The speed dial of our camera needs a click at each setting. Below it, on the same axis, turns a brass rim 16 mm across and 1.2 mm thick, with twelve shallow round notches of 1.5 mm radius, 0.5 mm deep.

From that axis, the only fixing point is a boss with an M2 thread, 15.5 mm to the right and 10.5 mm to the rear. Its top is 0.2 mm above the underside of the rim. At each setting a notch faces 81 degrees, counted anticlockwise from the right as seen from above. Two springs lie on one another under one screw, so the count is 34,000 a year. The pair should press the rim with 3 to 5 N as it passes between notches, and still press lightly when it rests in one.

The spring bends in the plane of the sheet, so a stamped leaf needs no forming. It is spring steel, 0.4 mm thick. Two together are 0.8 mm and stay within the rim's height. A single leaf of 0.8 mm would have a blade narrower than its thickness, which is hard to punch.

The blade runs 14 mm from the boss to the nose and tapers from 0.7 to 0.5 mm. The nose has a 1 mm radius, less than the notch's 1.5 mm, so it seats on the floor. Its free position is 0.2 mm too deep, which gives the light pressure at rest.

Over the rim it moves 0.7 mm. With 12 mm free and a mean width of 0.6 mm, 3EI/L³ is 2.6 N/mm: 1.8 N a leaf, 3.6 N for the pair. The root then sees about 730 MPa, which hard spring strip bears.

The eye is 4.6 mm with a 2.2 mm hole. Only the screw's clamp fixes the angle. Were the noses just laid in a notch of the rim and tightened, the 0.2 mm would be lost: no pressure at rest, and 2 × 2.6 N/mm × 0.5 mm = 2.6 N over the rim, less than the 3 N asked. So they are set before the rim goes on, against a gauge disc on the same axis. The floor of its notch is 7.3 mm from the axis, 0.2 mm deeper than the rim's 7.5 mm. The noses are held on that floor while the screw is tightened, then drawn back to let the rim in.

CAD program (CadQuery, mm):

```python
"""Detent spring. Two lie on one another; the nose is drawn 0.2 into the rim's notch.

The dial's axis is not the origin but stands at DIAL, x = -67, y = 17.5; y runs to the rear, and z = 0 is the leaf's underside.
"""

from math import acos, asin, atan2, cos, degrees, dist, radians, sin
import cadquery as cq


def polar(r, angle, at=(0, 0)):
    return at[0] + r * cos(radians(angle)), at[1] + r * sin(radians(angle))


def heading(a, b):
    return degrees(atan2(b[1] - a[1], b[0] - a[0]))


SPOOL = (-67, 17.5)
DRUM = (-31.3, 18.15)
DIAL = SPOOL
DETENT = (-51.5, 28)
LINK_TURN = heading(DIAL, DRUM) - degrees(asin(6.2 / dist(DIAL, DRUM)))


def disc(at, d):
    return cq.Workplane("XY").moveTo(*at).circle(d / 2)


def arm(a, d_a, b, d_b):
    """Two round ends and the web between them."""
    way, lean = heading(a, b), degrees(acos((d_a - d_b) / 2 / dist(a, b)))
    return (
        cq.Workplane("XY")
        .moveTo(*polar(d_a / 2, way + lean, a))
        .threePointArc(polar(d_a / 2, way + 180, a), polar(d_a / 2, way - lean, a))
        .lineTo(*polar(d_b / 2, way - lean, b))
        .threePointArc(polar(d_b / 2, way, b), polar(d_b / 2, way + lean, b))
        .close()
    )


CLICK_R = 9
CLICK_D = 3

nose = polar(CLICK_R - CLICK_D / 2 + 1 - 0.2, 90 + LINK_TURN, DIAL)
spring = (
    arm(DETENT, 0.7, polar(1.5, 90, nose), 0.5).extrude(0.4)
    .union(arm(nose, 2, polar(1.3, 90, nose), 1.2).extrude(0.4))
    .union(disc(DETENT, 4.6).extrude(0.4))
    .cut(disc(DETENT, 2.2).extrude(0.4))
)

result = spring
```
